A small servo lies on its side in a pocket in a foam wing, and this piece holds it there, flush with the wing's underside. The case is 22.8 mm long and 12.2 mm thick; 15.9 mm of its depth is free below the mounting ears, but for the lead, 1.1 mm wide, which leaves one end 11 mm below them. It can be sunk up to 1.5 mm under the skin, and foam surrounds both ends. When the servo stalls, 0.18 N m tries to rock the case end over end out of its pocket. A dealer must be able to take the piece off to change the servo. It sees sun and wet grass; 10,000 a year.

Over the 22.8 mm case, 0.18 N m becomes about 8 N of lift at one end. A flat plate glued to the skin would have only a narrow rim of foam to hold. So the strap is a saddle: a plate 26 × 11 mm and 1 mm thick, with a leg down each end of the servo. Each leg is 8 mm wide and 10 mm long and is glued to the foam in shear, where 8 N over 80 mm² is 0.1 MPa. Contact glue lets it peel off again.

The legs stand 23.1 mm apart and are 1.25 mm thick at the root. That is 0.3 mm more than the case, because strap and case are both moulded and can each be 0.1 mm out: with a gap of only 0.04 mm, a long case would jam between the legs and hold the plate proud of the skin. At worst the legs still clear the case by 0.1 mm in all. They taper by 1° for the mould, which also guides them in between foam and case. An 11 mm width fits in the free depth below the ears; the legs end 9.5 mm below them, about 1 mm short of the lead. ASA stands the sun without paint. It is injection moulded with the legs in the core and a gate on one side edge.

The part in CadQuery (millimetres):

```python
"""Servo strap. A saddle, flush with the belly; its legs reach down the servo's ends.
Drawn upside down: the plate lies on the case at z = 0, and +z points out of the wing's underside."""

import cadquery as cq

GLUE = 0.1  # glue line
SERVO_L = 22.8
SERVO_STRAP = (11, 26)
SERVO_STRAP_T = 1
SERVO_STRAP_R = 0.5
STRAP_LEG_W, STRAP_LEG_H = 8, 10  # glued between the servo's ends and the foam
SLIP = 0.15  # at each end of the case: strap and case can each be 0.1 out in length

inner, outer = SERVO_L / 2 + SLIP, SERVO_STRAP[1] / 2 - 2 * GLUE
plate = (
    cq.Workplane("XY")
    .rect(*SERVO_STRAP)
    .extrude(SERVO_STRAP_T)
    .edges("|Z")
    .fillet(SERVO_STRAP_R)
)
legs = (
    cq.Workplane("XY")
    .rarray(1, inner + outer, 1, 2)
    .rect(STRAP_LEG_W, outer - inner)
    .extrude(-STRAP_LEG_H, taper=1)
)

result = plate.union(legs)
```
